A lever socket on switchgear must be closable with a padlock, so that neither lever nor finger gets in, while the socket stays visible. The lid fits a round guard. From the guard's axis and the front sheet:
- base 57 across, 4 high; inside it a collar 47.4 across, up to 10 high
- on the left a staple, 9 × 3.5, centred 34 out and 15 high, with a 5 mm eye at height 10.5
- on the right a fork, gap 8 between cheeks 3 thick; its 3.42 eyes lie 33.5 out at height 4, each slit 2.5 wide to the outside

The lid goes into the fork turned right back, before the guard is mounted. Afterwards the sheet stops it at 130°. It should stay open by itself while a lever is used. Indoors, 3300 a year.

Clear, tough and made by the thousand: that points to polycarbonate from a polished mould. The lid is a cup 57 across with 2 mm walls. It sits on the guard's base, and its top at 18 leaves 6 over the collar.

A hasp 14 wide and 2.5 thick drops over the staple through a slot of 10.2 × 4.1. Its top lies at 6.5 and the eye starts at 8, so a shackle that fills the eye lets the lid rise only 1.5 there.

The hinge needs no separate pin. Two arms carry a moulded-on 3.5 mm pin that is 0.08 tight in the eyes; that friction holds the lid where it is left. Flats bring the pin down to 2.2, so it slides in through the slits with the lid turned right back. Once it is mounted, the sheet prevents that position. Shut, the flats line up with the slits again, but then the staple stands in the hasp and the lid can't slide out.

CAD program (CadQuery, mm):

```python
"""Socket lid."""

from math import cos, radians, sin, tan
import cadquery as cq

DRAFT = 1
SOCKET_GUARD = 57
GUARD_BASE = 4
STAPLE = 3.5
STAPLE_HEAD = 9
SHACKLE_OUT = 5.5
LID_TOP, LID_WALL, LID_EDGE, HASP_WIDE, HASP_THICK, HASP_OUT = 18, 2, 3, 14, 2.5, 14
LID_HINGE, LID_KNUCKLE, FORK_GAP, FORK_CHEEK = 5, 6.4, 8, 3  # the hinge stands so far beyond the rim, level with the lid's lip
LID_PIN = 3.5
LID_PIN_FLATS = 2.2
LID_PLAY = 0.3


def polar(radius, angle, about=(0, 0)):
    return about[0] + radius * cos(radians(angle)), about[1] + radius * sin(radians(angle))


outside = SOCKET_GUARD

r, pivot, lean = outside / 2, outside / 2 + LID_HINGE, (LID_TOP - GUARD_BASE) * tan(radians(DRAFT))
inside, half, knuckle = r - LID_WALL, LID_WALL / 2, FORK_GAP / 2 - 0.4

lid = (
    cq.Workplane("XZ")
    .polyline([
        (0, LID_TOP), (r - lean, LID_TOP), (r, GUARD_BASE),
        (inside, GUARD_BASE), (inside - lean, LID_TOP - LID_WALL), (0, LID_TOP - LID_WALL),
    ])
    .close()
    .revolve(360, (0, 0, 0), (0, 1, 0))
)
lid = lid.edges(">Z").fillet(LID_EDGE)
lid = (
    lid.edges("%CIRCLE")
    .filter(lambda e: abs(e.Center().z - (LID_TOP - LID_WALL)) < 0.01)
    .fillet(LID_EDGE - LID_WALL)
)

hasp = (
    cq.Workplane("XY", origin=(0, 0, GUARD_BASE))
    .polyline([
        (1.5 - r, -HASP_WIDE / 2), (1.5 - r, HASP_WIDE / 2),
        (-r - HASP_OUT, HASP_WIDE / 2 - 1), (-r - HASP_OUT, 1 - HASP_WIDE / 2),
    ])
    .close()
    .extrude(HASP_THICK)
    .edges("|Z").edges("<X").fillet(3)
)
slot = (
    cq.Workplane("XY", origin=(-r - SHACKLE_OUT - LID_PLAY, 0, GUARD_BASE))
    .rect(STAPLE_HEAD + 4 * LID_PLAY, STAPLE + 2 * LID_PLAY)
    .extrude(HASP_THICK)
)
lid = lid.union(hasp.cut(slot))

arm = (
    cq.Workplane("XZ")
    .polyline([
        (r - 1, GUARD_BASE), (pivot, GUARD_BASE),
        polar(LID_KNUCKLE / 2, 50, (pivot, GUARD_BASE)), (r - 1, 12),
    ])
    .close()
    .extrude(FORK_GAP, both=True)
    .union(
        cq.Workplane("XZ", origin=(pivot, 0, GUARD_BASE))
        .circle(LID_KNUCKLE / 2)
        .extrude(FORK_GAP, both=True)
    )
)
section = [
    (-half, GUARD_BASE), (0.1 - half, 0), (half - 0.1, 0),
    (half, GUARD_BASE), (half - lean, LID_TOP), (lean - half, LID_TOP),
]
for side in (-1, 1):  # the two arms of the hinge
    web = (
        cq.Workplane("YZ", origin=(0, side * (knuckle - half), 0))
        .polyline(section)
        .close()
        .extrude(outside)
    )
    lid = lid.union(arm.intersect(web))

pin = (
    cq.Workplane("XZ", origin=(pivot, 0, GUARD_BASE))
    .circle(LID_PIN / 2)
    .extrude(FORK_GAP / 2 + FORK_CHEEK, both=True)
    .intersect(
        cq.Workplane("XY", origin=(pivot, 0, GUARD_BASE))
        .box(LID_PIN + 1, FORK_GAP + 2 * FORK_CHEEK + 2, LID_PIN_FLATS)
    )
)

result = lid.union(pin)
```
